This block tilts in a robot's wrist fork, carries the hand, and houses two meeting mitre gears of Ø17.1. Datum: the crossing of tilt axis z and hand axis, which points along −y.

- Fork faces at z = ±18.5.
- Drive side: a reducer output at z = 15.5, Ø31, with six M3 threads on Ø13.5 and a hardened Ø2.5 pin standing 4 mm proud at radius 13, 22.5°. Its screws can be reached only from the other side.
- Far side: a bearing journal with a Ø22 pilot, an O-ring round that pilot and four M3 screws on Ø30, seated at z = −18.
- Hand: a Ø20 spigot, an O-ring on Ø34 and six M3 screws on Ø28, seated at y = −33.5.

Peak tilting torque is 16 N m. The gears run in grease that must stay in. 1,500 a year.

Three seats must stand square and true to one crossing point, because the gears mesh there. I mill the block from 6061-T6, which is light at the end of the arm, and paint it outside the seats.

It is 36 mm wide, 0.5 mm clear of each fork face, with a 31 mm radius round the tilt axis and a flat foot for the hand.

A Ø22 bore from the far side and a Ø20 bore from the foot meet inside and form the gear chamber. Both pass the gears. The far bore stops 3 mm short of the reducer's seat. That web takes the six output screws, which go in through the bore before the journal closes it. Their Ø3.4 holes would let grease out at the reducer's seat, so I bed the block on the output in liquid gasket, which closes them.

The screws sit on a small circle, so friction alone may not hold 16 N m. The pin can carry it all: 1.23 kN on 2.5 × 4 mm is 123 MPa, under half the alloy's yield.

The model, in CadQuery:

```python
"""Wrist ring."""

from math import acos, atan2, cos, degrees, hypot, radians, sin, tan
import cadquery as cq

LEAD = 0.5  # lead-in chamfer
PITCH = {3: 0.5}
TAP_DRILL = {3: 2.5}
CLEARANCE = {3: 3.4}


def polar(r, angle, about=(0, 0)):
    return about[0] + r * cos(radians(angle)), about[1] + r * sin(radians(angle))


def circle_of(d, count, start=0):
    return [polar(d / 2, start + 360 * k / count) for k in range(count)]


FLAT_OUTPUT_D = 31
OUTPUT_PILOT = 2.5  # how far its output reaches into what it drives
FLAT_OUTPUT_SCREWS = circle_of(13.5, 6)
FLAT_OUTPUT_GRIP = 3
FLAT_PIN = [polar(13, 22.5)]
FLAT_PIN_HOLE = 2.52
FLAT_PIN_DEPTH = 4
RING_R, RING_HALF, RING_FOOT, RING_FOOT_HALF = 31, 18, 33.5, 21
FOOT_CORNER_R = 2
J5_OUTPUT = RING_HALF - OUTPUT_PILOT
CHAMBER_D = 22
WRIST_SPIGOT_D = 20
WRIST_BODY_SCREWS = circle_of(28, 6)
WRIST_BODY_THREAD = 10 - 4  # screw length less grip
J5_TRUNNION_SCREWS = circle_of(30, 4, 45)
J5_TRUNNION_THREAD = 12 - 5.5


def spun(face, points, profile):
    """A profile (r, z) revolved about the face's normal at each point."""
    tool = cq.Workplane("XZ").polyline(profile).close().revolve(360, (0, 0, 0), (0, 1, 0)).val()
    return face.pushPoints(points).eachpoint(lambda loc: tool.moved(loc), True)


def point_of(d):
    return d / 2 * tan(radians(20))


def reamer_drill(d):
    return round(d - (0.2 if d <= 13 else 0.5), 1)


def ream(face, points, d, depth):
    pilot = reamer_drill(d)
    return spun(face, points, [(0, 2), (d / 2 + 0.3, 2), (d / 2 + 0.3, 0), (d / 2, -0.3), (d / 2, -depth),
                               (pilot / 2, -depth), (pilot / 2, -depth - 1), (0, -depth - 1 - point_of(pilot))])


def tap(face, points, d, depth):
    core, drilled = TAP_DRILL[d], depth + 2 * PITCH[d]
    return spun(face, points, [(0, 2), (d / 2, 2), (d / 2, -depth), (core / 2, -depth),
                               (core / 2, -drilled), (0, -drilled - point_of(core))])


def bore(face, d, depth):
    """An H7 seat with its lead-in."""
    return spun(face, [(0, 0)], [(0, 0.2), (d / 2 + LEAD + 0.2, 0.2), (d / 2, -LEAD), (d / 2, -depth), (0, -depth)])


near = cq.Workplane("XY", origin=(0, 0, RING_HALF))
seat = cq.Workplane("XY", origin=(0, 0, J5_OUTPUT))
far = cq.Workplane(cq.Plane((0, 0, -RING_HALF), (1, 0, 0), (0, 0, -1)))
foot = cq.Workplane("XZ", origin=(0, -RING_FOOT, 0))
floor = RING_HALF + J5_OUTPUT - FLAT_OUTPUT_GRIP

# The outline is drawn taut round the ring and the two foot corners
corner_y = FOOT_CORNER_R - RING_FOOT
left, right = (-RING_FOOT_HALF, corner_y), (RING_FOOT_HALF, corner_y)
way = degrees(atan2(corner_y, -RING_FOOT_HALF)
              - acos((RING_R - FOOT_CORNER_R) / hypot(RING_FOOT_HALF, corner_y))) + 360

ring = (
    cq.Workplane("XY", origin=(0, 0, -RING_HALF))
    .moveTo(*polar(RING_R, 180 - way))
    .threePointArc((0, RING_R), polar(RING_R, way))
    .lineTo(*polar(FOOT_CORNER_R, way, left))
    .threePointArc(polar(FOOT_CORNER_R, (way + 270) / 2, left), (-RING_FOOT_HALF, -RING_FOOT))
    .lineTo(RING_FOOT_HALF, -RING_FOOT)
    .threePointArc(polar(FOOT_CORNER_R, 180 - (way + 270) / 2, right), polar(FOOT_CORNER_R, 180 - way, right))
    .close()
    .extrude(2 * RING_HALF)
)

ring = (
    ring
    .cut(bore(near, FLAT_OUTPUT_D, OUTPUT_PILOT))
    .cut(bore(far, CHAMBER_D, floor))
    .cut(seat.pushPoints(FLAT_OUTPUT_SCREWS).circle(CLEARANCE[3] / 2).extrude(-FLAT_OUTPUT_GRIP - 0.5))
    .cut(ream(seat, FLAT_PIN, FLAT_PIN_HOLE, FLAT_PIN_DEPTH + 0.3))
    .cut(tap(far, J5_TRUNNION_SCREWS, 3, J5_TRUNNION_THREAD + 2 * PITCH[3]))
    .cut(bore(foot, WRIST_SPIGOT_D, RING_FOOT - 4.5))
    .cut(tap(foot, WRIST_BODY_SCREWS, 3, WRIST_BODY_THREAD + 2 * PITCH[3]))
)

result = ring
```
